Water must cross from a tap's valve body to its removable hood, and the spout must not empty when the hood comes off. 20,000 a year.

Datum: the lower face of the hood's boss, heights upward.
- The boss is 26.5 mm across, with a 20.5 mm bore up to 10.5 mm, then M20x1 thread up to 18 mm.
- The body's top is at −34, with a port 9.5 mm wide and 12 mm deep. The hood may sit 0.1 mm off centre.
- A 10 × 11 mm non-return cartridge goes inside, flow upward.
- A valve flange, 22 mm across and 2 mm high, stands on the body with its axis 17 mm away.

The piece is screwed into the hood from below, through a 43 mm column. Pressure reaches 10 bar, and a leak would fall on electrics.

The valve's flange leaves 6 mm of radius beside it, so the stem is 11.4 mm across. Everything lies on one axis: I turn it from CW617N bar and mill a 10 mm hexagon for a box spanner.

The foot is 9.3 mm and enters the port by 11 mm. Its groove is 7.2 mm at the root, for a 7 × 1.5 mm O-ring. Pushed 0.1 mm aside, the ring keeps about 17% squeeze on the open side and has 30% on the other. A 5 mm bore leaves 1.1 mm of wall there.

The head screws in until a 24 mm collar meets the boss. Two 18 × 1.5 mm rings seal it below the thread, each squeezed by 17%.

The cartridge is pushed from the top into a 10 mm seat, 13.6 mm deep. A snap ring above it holds it against the flow.

The model, in CadQuery:

```python
"""Riser."""

from math import cos, radians, sin, tan
import cadquery as cq

BOSS_Z = 98
HEAD_PORT = [(20.5, 10.5), (20, 18), (19, 22)]
BODY_TOP = 64
LEAD = 0.4
WAY_D = 5
GALLERY_Z = 28.5
DROP_D = 4.5
RISER_PORT = [(9.5, 12), (DROP_D, BODY_TOP - GALLERY_Z)]
HEAD_D = HEAD_PORT[0][0] - 0.1
HEAD_L = 9.2
HEAD_THREAD = HEAD_PORT[1][0]
RISER_TOP = 16.5
COLLAR_D = 24
STEM_D, STEM_Z, STEM_AF, STEM_HEX, SPIGOT_D, SPIGOT_Z = 11.4, BODY_TOP - BOSS_Z + 0.5, 10, 8, RISER_PORT[0][0] - 0.2, BODY_TOP - BOSS_Z - 11
RISER_FOOT = [(SPIGOT_D - 1.2, SPIGOT_Z), (SPIGOT_D, SPIGOT_Z + 1), (SPIGOT_D, STEM_Z), (STEM_D, STEM_Z), (STEM_D, -4), (STEM_D + 4, -2), (COLLAR_D, -2)]
RISER_HEAD = [(HEAD_THREAD - 1.2, RISER_TOP), (HEAD_THREAD, RISER_TOP - 0.6), (HEAD_THREAD, HEAD_L), (HEAD_D, HEAD_L), (HEAD_D, 0), (COLLAR_D, 0)]
FOOT_GROOVE, HEAD_GROOVES, HEAD_RELIEF = (7.2, SPIGOT_Z + 3, 2), [(18, 2.5, 2), (18, 6, 2)], (18.6, HEAD_L, 2)  # the foot seals off centre too
CHECK_D, CHECK_L, CHECK_SUNK = 10, 11, 2.6  # seat of a DW 10 non-return valve
SNAP_GROOVE = (10.8, RISER_TOP - 2.5, 1)


def turned(outline):
    """The solid inside a line of (diameter, z) points."""
    points = [(0, outline[0][1]), *((d / 2, z) for d, z in outline), (0, outline[-1][1])]
    return cq.Workplane("XZ").polyline(points).close().revolve(360, (0, 0), (0, 1))


def groove(d, z, width):
    return cq.Workplane("XY", origin=(0, 0, z)).circle(d / 2 + 5).circle(d / 2).extrude(width)


riser = turned(RISER_FOOT + RISER_HEAD[::-1])
for cut in (FOOT_GROOVE, *HEAD_GROOVES, HEAD_RELIEF):
    riser = riser.cut(groove(*cut))

# for a box spanner
corner_r = STEM_AF / 2 / cos(radians(30))
corners = [(corner_r * cos(radians(a)), corner_r * sin(radians(a))) for a in range(0, 360, 60)]
spanner = (
    cq.Workplane("XY", origin=(0, 0, STEM_Z))
    .circle(STEM_D)
    .polyline(corners)
    .close()
    .extrude(STEM_HEX)
)

# the valve's seat, with a 30 degree lead-in, and the way below it
seat_z = RISER_TOP - CHECK_SUNK - CHECK_L
bore = turned([
    (CHECK_D + 2 * LEAD, RISER_TOP),
    (CHECK_D, RISER_TOP - LEAD / tan(radians(30))),
    (CHECK_D, seat_z),
    (WAY_D, seat_z),
    (WAY_D, SPIGOT_Z),
])

snap_d, snap_z, snap_width = SNAP_GROOVE
snap = cq.Workplane("XY", origin=(0, 0, snap_z)).circle(snap_d / 2).extrude(snap_width)

result = riser.cut(spanner).cut(bore).cut(snap)
```
